Under a toy quadcopter hangs a pouch battery of 45 x 25 x 8.5 mm, which may be 0.3 mm over size and swell by 8%; this part carries it, lets it slide in and out by hand from the tail, and takes 98 N from below in a belly landing. With x across, y toward the nose and z = 0 at the lower ends of four 3.8 mm screw bosses at x = ±20.2, y = -4.5 and 13, a separate 1.2 mm roof lies between bosses and tray and must stay in place until 1.7 mm screws with 3.2 mm heads go in, the battery is centred at y = 10, and nothing may hang below z = -15. A sprung tongue on the roof, 1.4 mm thick with its inner face at x = -13, runs back from y = 11.5 and must be stopped after 2.7 mm of outward travel at y = -11.5; 100,000 a year.

A swollen pouch measures 8.8 x 1.08 = 9.5 mm, so the bay is 9.8 mm high, and 26 mm wide at its front. With a 1.3 mm floor the tray ends at z = -12.3. I mould it in ABS, which is tough and light, open at the top and the tail so that it needs no slides.

The left wall spreads toward the tail to x = -17.1, just where the tongue has moved 2.7 mm, so the wall itself is the stop. The mouth flares by 0.7 mm on the floor and the right wall. A 12 x 13 mm window in the floor lets a finger push the battery out.

Four ears carry the screws. In a belly landing centred under the battery the front pair takes 98 x 14.5 / 17.5 = 81 N, or about 41 N each, up to 6 mm out from the wall. Two gussets, 1.1 mm thick and 8 mm deep, hold that at about 10 MPa, far below what ABS stands. Two 1.6 mm pegs on the right-hand ears hold the roof in place until the screws are in.

The part in build123d (millimetres):

```python
"""Battery tray. The lower ends of the screw bosses, the brief's z = 0, lie at z = 25.2 here; x and y are the brief's."""

import math
from build123d import *

DRAFT, SHUT_OFF = math.tan(math.radians(1)), math.tan(math.radians(4))
TRAY_HEAD_D = 3.2
TRAY_CLEARANCE_D = 2.1
CELL_W = 25
CELL_L = 45
CELL_Y = 10
BAY_PLAY, BAY_H = 0.5, 9.8  # the height takes a cell that is 0.3 over size and has swollen by 8%
ROOF_Z = 24
ROOF_T = 1.2
TRAY_WALL, TRAY_ROUND, TRAY_REAR, MOUTH_FLARE = 1.3, 0.5, -11.5, (1.2, 0.7)
TRAY_SCREW_X, TRAY_SCREW_Y = 20.2, (-4.5, 13)
EAR_W, EAR_GUSSET_T, EAR_GUSSET_H = 6.4, 1.1, 8
DOWEL_X, DOWEL_D = 15.8, 1.6  # two pegs on the tray's right ears locate the roof
FINGER_W, FINGER_L, FINGER_Y = 12, 13, 21.5
CATCH_T = 1.4
CATCH_TRAVEL = 2.7


def polygon(points):
    return Face(Wire.make_polygon(points))


def pin(x, y, z0, z1, d0, d1=None):
    """An upright round, d0 across at z0 and d1 at z1."""
    base = Plane((x, y, z0))
    return Solid.make_cylinder(d0 / 2, z1 - z0, base) if d1 in (None, d0) else Solid.make_cone(d0 / 2, d1 / 2, z1 - z0, base)


def block(x0, x1, y0, y1, z0, z1, grow=0):
    """A box whose top is larger than its bottom by grow on each side."""
    rings = [[(x0 - g, y0 - g, z), (x1 + g, y0 - g, z), (x1 + g, y1 + g, z), (x0 - g, y1 + g, z)] for z, g in ((z0, 0), (z1, grow))]
    return faceted(*rings)


def faceted(low, high):
    """The solid between two polygons with parallel or coplanar edges: all its faces are flat."""
    sides = [polygon([low[k - 1], low[k], high[k], high[k - 1]]) for k in range(len(low))]
    return Solid(Shell([polygon(low), polygon(high), *sides])).fix()


def turned(profile):
    """(radius, z) points turned about z."""
    return Solid.revolve(polygon([(r, 0, z) for r, z in profile]), 360, Axis.Z)


TRAY_SCREWS = [(s * TRAY_SCREW_X, y) for y in TRAY_SCREW_Y for s in (1, -1)]
TRAY_SCREW_Z = ROOF_Z - TRAY_WALL
TRAY_FLOOR = ROOF_Z - BAY_H
TRAY_Z = TRAY_FLOOR - TRAY_WALL
BAY_X = CELL_W / 2 + BAY_PLAY
BAY_FRONT = CELL_Y + CELL_L / 2 + 2 * BAY_PLAY


def bay_side(s, y):
    """How far the right (1) or left (-1) wall stands from the middle at y: the left one opens rearward to give the catch its room."""
    return BAY_X + (s < 0) * (CATCH_T + CATCH_TRAVEL) * (BAY_FRONT - y) / (BAY_FRONT - TRAY_REAR)


def bay_plan(z, out, rear):
    """The bay's outline at height z, grown by out at its sides and front."""
    front = BAY_FRONT + out
    return [(s * (bay_side(s, y) + out), y, z) for s, y in ((-1, rear), (1, rear), (1, front), (-1, front))]


def tray_trough(wall, rear):
    """The drafted bay, or with a wall the tray's outside, rounded along its floor and front; its open rear end leans so that the mould shuts there."""
    rise = BAY_H + wall
    with BuildPart() as trough:
        add(faceted(bay_plan(TRAY_FLOOR - wall, wall, rear), bay_plan(ROOF_Z, wall + 0.6 * DRAFT * rise, rear - SHUT_OFF * rise)))
        fillet([e for e in trough.edges() if e.center().Z < ROOF_Z - 1 and e.center().Y > rear + 1], TRAY_ROUND + wall)
    return trough.part


def tray_body():
    return tray_trough(TRAY_WALL, TRAY_REAR)


def finger_window():
    """The opening in the floor through which a finger slides the battery out."""
    with BuildPart() as finger:
        with BuildSketch(Plane.XY.offset(TRAY_Z - 1)):
            with Locations((0, FINGER_Y)):
                RectangleRounded(FINGER_W, FINGER_L, 3)
        extrude(amount=TRAY_WALL + 1, taper=3)
    return finger.part


def tray_ear(x, y):
    """A screw's seat between two gussets, which carry a belly landing from the wall into the frame's boss."""
    s = int(math.copysign(1, x))
    wall, end = bay_side(s, y) + TRAY_WALL / 2, TRAY_SCREW_X + TRAY_HEAD_D / 2 + 0.8
    foot = TRAY_SCREW_Z - EAR_GUSSET_H
    with BuildPart() as ear:
        add(block(*sorted((s * wall, s * end)), y - EAR_W / 2, y + EAR_W / 2, TRAY_SCREW_Z, ROOF_Z, 0.03))
        for middle in (y - (EAR_W - EAR_GUSSET_T) / 2, y + (EAR_W - EAR_GUSSET_T) / 2):
            add(faceted(*[[(s * u, middle + v * half, z) for u, v in ((wall, -1), (tip, -1), (tip, 1), (wall, 1))]
                          for z, tip, half in ((foot, wall + 0.2, EAR_GUSSET_T / 2 - 0.08), (TRAY_SCREW_Z, end, EAR_GUSSET_T / 2))]))
        add(pin(x, y, TRAY_SCREW_Z, ROOF_Z, TRAY_CLEARANCE_D), mode=Mode.SUBTRACT)
    return ear.part


run, rise = MOUTH_FLARE
with BuildPart() as tray:
    add([tray_body(), *[tray_ear(x, y) for x, y in TRAY_SCREWS]])
    add([tray_trough(0, TRAY_REAR - 1), finger_window()], mode=Mode.SUBTRACT)
    mouth = [[(-BAY_X, y, TRAY_FLOOR - g), (BAY_X + g, y, TRAY_FLOOR - g), (BAY_X + g, y, ROOF_Z + 1), (-BAY_X, y, ROOF_Z + 1)] for y, g in ((TRAY_REAR + run, 0), (TRAY_REAR, rise))]
    add([faceted(*mouth), block(-BAY_X, BAY_X + rise, TRAY_REAR - 1, TRAY_REAR, TRAY_FLOOR - rise, ROOF_Z + 1)], mode=Mode.SUBTRACT)  # lead-in on the floor and the right wall
    with Locations(*[(DOWEL_X, y, ROOF_Z) for y in TRAY_SCREW_Y]):
        add(turned([(0, 0), (DOWEL_D / 2, 0), (DOWEL_D / 2, ROOF_T - 0.3), (DOWEL_D / 2 - 0.3, ROOF_T), (0, ROOF_T)]))

result = tray.part
```
